At the open tail of a driverless test vehicle, something must tie the two side walls together and carry two switches. One piece is required. Datum: x from the centreline toward the vehicle's left, z from the ground, in mm.

- Side walls: 6 thick, centred on x ±248, with M4 threads in their rear ends at z 110 and 140.
- Castor plate: its rear edge has M4 threads at x ±60, z 113.
- Battery isolator: stands against the front face, with M4 threads at x -208 and -168, z 125. Its round shield overhangs to the rear, down to z 153.
- Brake release button: M16 barrel at x -137, z 129, with a flat on top, 7 from its axis, against turning.
- Room: the castor wheel swings below z 80, and antenna elbows pass above z 155.
- Load: one person pushing the vehicle, about 30 N.

The neighbours leave a band between z 80 and 153, and a flat bar from z 100 to 150 fits it. Its 50 mm height gives each wall two screws, 30 mm apart and 10 mm from the bar's edges, so the joint resists twisting as well as pulling apart. Two more screws tie it to the castor plate in the middle.

It is 510 mm long, which takes it 4 mm past each wall's outer face, and cut by laser from 6 mm 5052-H32. The release button's opening is cut in the same pass. It is 16.4 mm across with a flat at 7.2 mm, so the barrel has 0.2 mm of play all round and can't turn when its nut is tightened.

All eight screw holes are drilled 4.8 mm for M4. That lets the bar find its place on two walls and a plate that were each cut separately.

The model, in FreeCAD:

```python
"""Rear bar, drawn flat: x is the brief's x, y is its height z, and the program's z runs from the bar's rear face toward the vehicle's front."""

import math

import FreeCAD as App
import Part
from FreeCAD import Vector

WALL = 6
BODY_W = 510
FLOOR_W = 490
SCREW_EDGE = 10  # wall screws from the bar's upper and lower edges
INSIDE = FLOOR_W / 2
SIDE_X = INSIDE + WALL / 2
WALL_HOLE = 4.8  # ISO 273 coarse, for the scatter of the cut plates
BAR_Z, BAR_H = 100, 50
BAR_SCREW_Z = (BAR_Z + SCREW_EDGE, BAR_Z + BAR_H - SCREW_EDGE)
BAR_TIE_X = (-60, 60)  # screws into the castor plate
BRIDGE_Z = 108
BRIDGE_T = 10
ISOLATOR_X = -188
ISOLATOR_SCREW_X = (-20, 20)
ISOLATOR_SCREW_Z = 125
RELEASE_X = -137
RELEASE_Z = 129
RELEASE_D, RELEASE_FLAT, RELEASE_PLAY = 16, 7, 0.2  # M16 x 1, with a flat against turning
BRIDGE_MID = BRIDGE_Z + BRIDGE_T / 2
BAR_SCREWS = [(s * SIDE_X, z) for s in (-1, 1) for z in BAR_SCREW_Z] + [(x, BRIDGE_MID) for x in BAR_TIE_X]
ISOLATOR_SCREWS = [(ISOLATOR_X + x, ISOLATOR_SCREW_Z) for x in ISOLATOR_SCREW_X]


def holes(points, d):
    return [Part.makeCylinder(d / 2, WALL, Vector(x, y, 0)) for x, y in points]


def release_section(play=0):
    r = RELEASE_D / 2 + play
    flat = RELEASE_FLAT + play
    half = math.sqrt(r**2 - flat**2)
    left, right = Vector(-half, flat, 0), Vector(half, flat, 0)
    arc = Part.Arc(left, Vector(0, -r, 0), right).toShape()
    line = Part.LineSegment(right, left).toShape()
    return Part.Face(Part.Wire([arc, line]))


bar = Part.makeBox(BODY_W, BAR_H, WALL, Vector(-BODY_W / 2, BAR_Z, 0))
opening = release_section(RELEASE_PLAY).extrude(Vector(0, 0, WALL))
opening.translate(Vector(RELEASE_X, RELEASE_Z, 0))
bar = bar.cut([opening] + holes(BAR_SCREWS + ISOLATOR_SCREWS, WALL_HOLE))

result = bar
Part.show(result)
```
